This side of an artificial hand's chassis joins gearbox and worm block, carries one end of the finger shaft, and stops the closing fingers. From the shaft's axis, x toward the fingertips and z up: the shaft's bush is 10 mm across and 3 long. A 6 mm thumb pin passes at (-13, -33), and 3 mm dowels at (-41.7, -26.2) and (-21.5, -25.7). The blocks have M2.5 threads at (-46.5, -8.4), (-46.5, -25.6), (-22.5, -8.6), (-15.5, -8.6) and (-15.5, -25.4). A turning thrust bearing, 16 mm across, just reaches the inner face at x -34 to -29, z -17. Its nut, 15 mm across the corners, turns behind it from x -38 to -34. The gear motor, 19 mm across, lies 0.5 mm off the outer face from x -51 to 5, with its axis at z -17. A grease hood opens toward this part from x -9 to 5, z -24 to -10. The middle finger runs 0.5 to 3.5 mm off the inner face; when shut, its straight lower edge lies 8.5 mm below the axis, tilted down 1.7 degrees. The motor can stall there with 14 N m. Yearly: 20.

Closing at full torque must end on something solid, so the stop is one piece with the plate. A lug, 6 x 4 mm, stands 3 mm above the inner face and overlaps 2.5 mm of the finger's thickness. Its top is tilted like the finger's edge, so the two meet flat.

The contact centres 11.5 mm from the shaft: 14 / 0.0115 = 1.2 kN. At a lever of 1.75 mm and a section modulus of 16 mm³ the lug's root sees about 133 MPa, well below the yield of 7075-T6.

The part is cut from thicker plate and milled down to 3 mm round the lug. A nose reaches forward to carry the lug and close the hood. A 15 x 10 mm window keeps the turning bearing from rubbing, and two 5 mm holes save weight.

Bush, pin and dowel holes are reamed and chamfered on the inner face, from which those parts enter. The five screws are countersunk outside, so that no head stands out toward the motor.

The part in CadQuery (millimetres):

```python
"""Ulnar cheek. Its nose closes the worm's hood and carries the lug that ends the closing stroke.

The finger shaft's axis is at X 87, Y 17. X points toward the fingertips and Y is the brief's z; the outer face is Z = 0 and the inner face Z = 3."""

import math
import cadquery as cq


def polar(radius, degrees, about=(0, 0)):
    return about[0] + radius * math.cos(math.radians(degrees)), about[1] + radius * math.sin(math.radians(degrees))


EDGE = 0.3
CLEAR = {2: 2.4, 2.5: 2.9, 3: 3.4, 4: 4.5, 5: 5.5}
SINK = 2.24  # countersink over thread diameter, ISO 10642
RING_FRONT = 8
RING_BORE = 30
RING_LIP = 4
WRIST_LUGS = [(90, 17.3, 16), (190, 18.2, 2), (310, 16.4, 38)]
WRIST_PLAY = 0.1
HUB_REAR = RING_FRONT - RING_LIP - WRIST_PLAY - 3.5
HUB_STEPS = [(2 * max(tip for _, tip, _ in WRIST_LUGS), 3.5), (RING_BORE - 0.12, RING_LIP + 2 * WRIST_PLAY), (48, 2), (45, 2.9)]
BOX_PLATE_T, BOX_GAP = 4, 15
REAR_PLATE_X = HUB_REAR + sum(length for _, length in HUB_STEPS)
BOX_REAR = REAR_PLATE_X + BOX_PLATE_T
BOX_FRONT = BOX_REAR + BOX_GAP
CHASSIS_X = BOX_FRONT + BOX_PLATE_T
BLOCK_H = 24
CHEEK_T = 3
BOSS_SCREWS = [(CHASSIS_X + 4.5, z) for z in (8.6, -8.6)]
BLOCK_SCREWS, BOSS_DOWEL, BLOCK_DOWEL, DOWEL_D = [(64.5, 8.4), (71.5, 8.4), (71.5, -8.4)], (45.3, -9.2), (65.5, -8.7), 3
FINGER_PIVOT, THUMB_PIVOT = (87, 17), (74, -16)
DIGIT_T = 3
THUMB_SHIM, THUMB_FLANGE_T = (8.1, 14, 1), 2  # DIN 988
THUMB_BUSH_L = THUMB_FLANGE_T + DIGIT_T + THUMB_SHIM[2]
ULNAR_BUSH = (8, 10, CHEEK_T)
THUMB_BUSH = (6, 8, THUMB_BUSH_L, 10, THUMB_FLANGE_T)
GRIP_SHUT = -16
STOP_LUG = (6, 4)
STOP_LUG_AT = 8.5
STOP_LUG_H = 3
TANG_R = 2.2
MIDDLE_LINE = [(*FINGER_PIVOT, 8.5), (105, 19, 6), (120, 15.5, 5), (135, 11.2, 4.5), (149, -3.6, 3.5), (151.7, -8.5, TANG_R), (155.2, -15.5, TANG_R)]


def tangent(a, b):
    """The angle of the normal, to the right of travel, of the straight from circle a to circle b."""
    return math.atan2(b[1] - a[1], b[0] - a[0]) - math.acos((a[2] - b[2]) / math.dist(a[:2], b[:2]))


def sweep_round(circle, begin, end):
    way = math.copysign(1, circle[2])
    return circle, begin, begin + way * (way * (end - begin) % math.tau)


def belt(circles):
    """The outline of a belt that runs anticlockwise round the circles (x, y, radius; negative for a hollow)."""
    normals = [tangent(circles[k - 1], c) for k, c in enumerate(circles)]
    spans = [sweep_round(c, normals[k], normals[(k + 1) % len(circles)]) for k, c in enumerate(circles)]
    points = [[polar(c[2], math.degrees(t), c) for t in (a, (a + b) / 2, b)] for c, a, b in spans]
    outline = cq.Workplane("XY").moveTo(*points[-1][2])
    for begin, middle, end in points:
        outline = outline.lineTo(*begin).threePointArc(middle, end)
    return outline.close()


CHEEK_WINDOW, CHEEK_WINDOW_AT, CHEEK_HOLES, CHEEK_NOSE = (15, 10, 3), (54.5, 0), [(41.5, 0, 5), (68.5, 0.3, 5)], [(89, -4, 4.5), (98.5, 6.2, 4.2)]


def cheek_blank(nose=(), holes=CHEEK_HOLES):
    """The cheek's outline, its window for the thrust nut and the thrust bearing, and its lightening holes."""
    edge = BLOCK_H / 2
    outline = belt([(CHASSIS_X + 1, edge - 1, 1), (CHASSIS_X + 1, 1 - edge, 1), (61, -edge - 6, -6), (*THUMB_PIVOT, 6.5), *nose, (*FINGER_PIVOT, 9.5), (74.5, edge + 3, -3)])
    for x, z, d in holes:
        outline = outline.moveTo(x, z).circle(d / 2)
    length, width, corner = CHEEK_WINDOW
    window = cq.Workplane("XY").center(*CHEEK_WINDOW_AT).rect(length, width).extrude(CHEEK_T).edges("|Z").fillet(corner)
    return outline.extrude(CHEEK_T).cut(window)


def cheek_fits(bush_d):
    return (FINGER_PIVOT, bush_d), (THUMB_PIVOT, THUMB_BUSH[0]), (BOSS_DOWEL, DOWEL_D), (BLOCK_DOWEL, DOWEL_D)


def make_cheek(blank, bush_d):
    """Bush, pin and dowels all enter from the thumb's side, which is up."""
    inner = cq.Workplane("XY", origin=(0, 0, CHEEK_T))
    outer = cq.Workplane(cq.Plane(origin=(0, 0, 0), xDir=(1, 0, 0), normal=(0, 0, -1)))  # local y is -Y
    cheek = blank
    for at, d in cheek_fits(bush_d):
        cheek = cheek.copyWorkplane(inner).pushPoints([at]).cskHole(d, d + 2 * EDGE, 90)
    return (
        cheek.copyWorkplane(outer)
        .pushPoints([(x, -z) for x, z in BOSS_SCREWS + BLOCK_SCREWS])
        .cskHole(CLEAR[2.5], SINK * 2.5, 90)
    )


def stop_lug():
    length, width = STOP_LUG
    return (
        cq.Workplane("XY", origin=(*FINGER_PIVOT, 0))
        .transformed(rotate=(0, 0, math.degrees(tangent(*MIDDLE_LINE[:2])) + 90 + GRIP_SHUT))
        .center(STOP_LUG_AT + length / 2, -MIDDLE_LINE[0][2] - width / 2)
        .rect(length, width)
        .extrude(CHEEK_T + STOP_LUG_H)
        .edges("|Z")
        .fillet(0.5)
    )


result = make_cheek(cheek_blank(CHEEK_NOSE), ULNAR_BUSH[1]).union(stop_lug())
```
